Each wheel of a tracked pool robot turns on a fixed axle that stands out from a plastic chassis. Distances run outward from the wheel's inner face.
- Chassis socket: bore 20.25, floor at -20, mouth at -3. The floor has a 6.4 mm hole that can be reached from inside.
- Two ball bearings 15 x 32 x 9 sit at 2 to 11 and 14 to 23.
- Load at a jammed front wheel: the drive gear puts 800 N on the inner bearing and 460 N the opposite way on the outer one.
- The wheel must come off outward with a hand tool, and the bearings must not be clamped when it is fixed.
- Always wet, in chlorinated or salt water.
- 120,000 a year, one kind for all four wheels.

Salt water calls for 316 stainless steel, and a round piece in this number is turned from bar.

The foot is 20 mm across and fills the socket to its floor. A shoulder at 2 stops the inner bearing, and the journal is 14.99, so the rings slide on by hand. The fillet at that shoulder has a radius of only 0.2, because the corner of a 6002 ring may be as small as 0.3: with a fillet of 0.4 the ring would ride on it, up to 0.1 short of the shoulder. The bending moment is largest under the inner bearing: 460 N x 12 mm = 5.5 N m. On a section of 15 mm (331 mm³) that is 17 MPa, little for this steel, so the bearing's bore sets the diameter and not strength.

Both ends are tapped M6, 13 deep. One screw pulls the foot into its socket from inside, the other holds a washer over the outer bearing. The journal ends at 23.3, which is 0.3 beyond that bearing, so the washer tightens on the axle and the wheel stays free. Seat, shoulder and journal are cut in one chucking and run true to each other.

CAD program (CadQuery, mm):

```python
"""Stub axle."""

import cadquery as cq

WHEEL_X = 163
BEARING_Z = (2, 14)
AXLE_SEAT, AXLE_D, JOURNAL_D, JOURNAL_PLAY = 143, 20, 15, 0.01  # journal g6 for bearings 6002
AXLE_FOOT, AXLE_END, AXLE_HOLE = AXLE_SEAT - WHEEL_X, BEARING_Z[1] + 9.3, (16, 13)  # M6: drilled, tapped
EDGE, SHOULDER_FILLET = 0.5, 0.2  # on turned pieces; the corner of a 6002 ring may be as small as 0.3


def make_stub_axle():
    """316 steel."""
    foot, shoulder, end, r, j, (drilled, threaded) = AXLE_FOOT, BEARING_Z[0], AXLE_END, AXLE_D / 2, (JOURNAL_D - JOURNAL_PLAY) / 2, AXLE_HOLE
    part = (
        cq.Workplane("XZ")
        .moveTo(0, foot)
        .lineTo(r - EDGE, foot)
        .lineTo(r, foot + EDGE)
        .lineTo(r, shoulder - 0.2)
        .lineTo(r - 0.2, shoulder)
        .lineTo(j + SHOULDER_FILLET, shoulder)
        .tangentArcPoint((j, shoulder + SHOULDER_FILLET), relative=False)
        .lineTo(j, end - EDGE)
        .lineTo(j - EDGE, end)
        .lineTo(0, end)
        .close()
        .revolve(360, (0, 0, 0), (0, 1, 0))
    )
    for z, way in ((foot, 1), (end, -1)):
        hole = (
            cq.Workplane("XZ")
            .polyline([(0, z), (3, z), (3, z + way * threaded), (2.5, z + way * threaded), (2.5, z + way * drilled), (0, z + way * (drilled + 0.9))])
            .close()
            .revolve(360, (0, 0, 0), (0, 1, 0))
        )
        part = part.cut(hole)
    return part


result = make_stub_axle()
```
